A toy drone's 15 g camera head hangs from one side and is tilted by hand, 0 to 45° down, and must stay where it's put. This bracket carries it under the belly. Datum: the tilt axis, on the bracket's side face; z toward the head, y up, x rearward.

The flat belly is at y = 29, from z = 7.3 inward, with 1.7 mm screws at x = −18.5 and 21.5, z = 9.7. The head's weight acts near z = 25, and its box starts at z = 8. Its round end starts at z = 0.5. It has a 6.2 mm bore, and a 9.3 mm pocket with its floor at z = 1.45 for a 6 x 1.5 mm O-ring. A washer bears on the head's inner face at z = 4.7, under a 2.2 x 8 mm screw. A slot 5.6 to 9.4 mm above the axis, reaching 4.4 mm to each side of it with the head level, takes a stop, which must touch one end when level and the other at 45°. The head's corners sweep just over 23 mm from the axis. Falls of 1 m happen. 100,000 a year.

The head hangs from one side, so the pivot has to hold it square as well as carry it. A stub about 6 mm across and 4.7 mm long fits the bore, and the washer and screw close on its end. Round its root a raised seat stands 0.15 mm proud. That leaves 1.3 mm for the 1.5 mm O-ring, which presses the head against the washer and supplies the friction.

A 2.9 mm pin, 7.7 mm from the axis, runs in the head's slot and stops it at both ends.

The body is an ABS moulding: an open cup 7.5 mm deep with walls of about 1 mm and two cross ribs, stiff for little mass. At the top a 2 mm flange, 46 mm long, spreads the load over both belly screws. Its underside lies at y = 27, clear of the swinging corners. A slide in the mould forms the belly face and its holes.

The flange alone would be too weak for a 1 m fall. It would meet the cup only in a neck 18 x 2 mm with a sharp inner corner, and the belly doesn't back the cup. If a steadily rising force stops the fall within 10 mm, the head peaks at 200 g: 29 N, 25 mm out, would bend that neck to about 60 MPa, and ABS yields near 40. So two ribs 1 mm thick and 10 mm deep run under the flange, from the cup's side walls to z = 7, 1 mm short of the head's box. They raise the neck's section modulus from 12 to about 72 mm³, which brings it down to about 10 MPa.

Just below the ribs the cup is a plain channel of about 29 mm³, and the 29 N pulls 30 mm from its middle: about 30 MPa at its rims. A 3 mm radius therefore leads each rib into its rim, and 0.5 mm radii join it to the flange.

The part in CadQuery (millimetres):

```python
"""Camera bracket. Drawn about the tilt axis, with z toward the head and y up."""

import math
import cadquery as cq

SEAM = 97
DRAFT = 0.6
BLEND, ROOT_BLEND = 0.5, 0.3  # inside corners of the aircraft: between walls; at the root of a rib or boss
CLEAR = 1.9
BIG_PILOT = 1.7
BELLY = -29
TILT_Y, TILT_Z, TILT_RANGE = -2, 39, 45
HEAD_WALL = 1.05
BRACKET_FACE, BRACKET_DEPTH, BRACKET_R, STUB_D, STUB_L, STOP_R, STOP_D = -27.5, 7.5, 12.5, 6, 4.7, 7.7, 2.9
RING_SEAT = 0.15
RING_POCKET = 9.3
BRACKET_SCREWS = [(-17.8, -20.5), (-17.8, 19.5)]
BRACKET_T = 2


def tan(degrees):
    return math.tan(math.radians(degrees))


def polar(r, degrees):
    return r * math.cos(math.radians(degrees)), r * math.sin(math.radians(degrees))


def peg(x, y, root, tip, d):
    """A round boss or hole, d across at its tip."""
    h = abs(tip - root)
    cone = cq.Solid.makeCone(d / 2 + h * tan(DRAFT), d / 2, h, cq.Vector(x, y, root), cq.Vector(0, 0, tip - root))
    return cq.Workplane(obj=cone)


def rib(x0, x1, y0, y1, root, tip):
    """A rib, block or pocket with these sizes at its tip."""
    more = abs(tip - root) * tan(DRAFT)
    return (
        cq.Workplane("XY", origin=((x0 + x1) / 2, (y0 + y1) / 2, root))
        .rect(x1 - x0 + 2 * more, y1 - y0 + 2 * more)
        .extrude(tip - root, taper=DRAFT)
    )


def flared(feature, floor, radius):
    """A rib or boss that is sunk into a flat floor at this height, with a blend all round its root."""
    size = feature.val().BoundingBox()
    ground = cq.Workplane("XY", origin=(size.center.x, size.center.y, floor - 1)).box(size.xlen + 6, size.ylen + 6, 2)
    root = cq.selectors.BoxSelector(
        (size.xmin - 1, size.ymin - 1, floor - 0.1), (size.xmax + 1, size.ymax + 1, floor + 0.1), boundingbox=True
    )
    return feature.union(ground).edges(root).fillet(radius).cut(ground).union(feature)


def keyhole(inset, top):
    """The outline of the cup, moved inward by inset: a disc with a neck that runs up to top."""
    r, w = BRACKET_R - inset, 9 - inset
    x, y = 9 + 6, math.sqrt((BRACKET_R + 6) ** 2 - (9 + 6) ** 2)  # centre of the 6 mm radius beside the neck
    k = r / (BRACKET_R + 6)
    return (
        cq.Workplane("XY")
        .moveTo(-w, top)
        .lineTo(-w, y)
        .tangentArcPoint((-k * x, k * y), relative=False)
        .threePointArc((0, -r), (k * x, k * y))
        .tangentArcPoint((w, y), relative=False)
        .lineTo(w, top)
        .close()
    )


BRACKET_TOP = SEAM + BELLY - TILT_Z
BRACKET_HOLES = [(y - TILT_Y, x - BRACKET_FACE) for x, y in BRACKET_SCREWS]

bracket_holes = (
    cq.Workplane("XZ", origin=(0, BRACKET_TOP, 0))
    .pushPoints(BRACKET_HOLES)
    .circle(CLEAR / 2)
    .extrude(BRACKET_T + 0.3)
)

(x0, z), (x1, _) = BRACKET_HOLES
stop, floor, sunk = polar(STOP_R, 90 + TILT_RANGE / 2), HEAD_WALL - BRACKET_DEPTH, 0.5 - BRACKET_DEPTH

hollow = (
    cq.Sketch()
    .face(keyhole(HEAD_WALL, BRACKET_TOP - BRACKET_T - 0.3).val())
    .vertices(">Y")
    .fillet(BLEND + 0.3)
    .reset()
)
room = cq.Workplane("XY").placeSketch(hollow).extrude(floor, taper=1.5).faces("<Z").edges().fillet(BLEND)
for y in (0, stop[1]):
    room = room.cut(flared(rib(-BRACKET_R, BRACKET_R, y - 0.5, y + 0.5, sunk, -0.4), floor, ROOT_BLEND))

# ribs in line with the cup's side walls carry the flange in a fall; a wide radius leads each into the cup's rim
bar = BRACKET_TOP - BRACKET_T + 0.42
section = (
    cq.Sketch()
    .push([(0, bar)])
    .rect(22, 1)  # lies within the flange, and gives the ribs their radii there
    .push([(-8.55, 20.5), (8.55, 20.5)])
    .rect(1.1, 14)
    .reset()
    .clean()
    .vertices(cq.selectors.BoxSelector((-12, bar - 0.55, -1), (12, bar - 0.45, 1)))
    .fillet(BLEND)
    .reset()
)
ribs = (
    cq.Workplane("XY")
    .placeSketch(section)
    .extrude(7, taper=DRAFT)
    .cut(rib(-15, 15, 2, 17, 8, -0.05).faces("<Z").edges(">Y").fillet(3))
)

bracket = (
    keyhole(0, BRACKET_TOP)
    .extrude(-BRACKET_DEPTH, taper=1.5)
    .faces("<Z")
    .edges()
    .fillet(1)
    .cut(room)
    .union(rib(x0 - 3, x1 + 3, BRACKET_TOP - BRACKET_T + 0.04, BRACKET_TOP + 1, 0, z + 4))
    .union(flared(peg(0, 0, sunk, RING_SEAT, RING_POCKET - 0.8), floor, BLEND))
    .union(peg(0, 0, 0, STUB_L, STUB_D - 0.08))
    .union(flared(peg(*stop, sunk, 0, STOP_D + 0.6), floor, ROOT_BLEND))
    .union(peg(*stop, 0, 2.2, STOP_D - 0.03))
    .union(ribs)
    .cut(cq.Workplane("XY", origin=(-40, BRACKET_TOP, -10)).box(80, 5, 40, centered=False))
    .cut(peg(0, 0, STUB_L, -3, BIG_PILOT - 0.1))
    .cut(peg(0, 0, -BRACKET_DEPTH, -4.2, 5.6))
    .cut(bracket_holes)
)

result = bracket
```
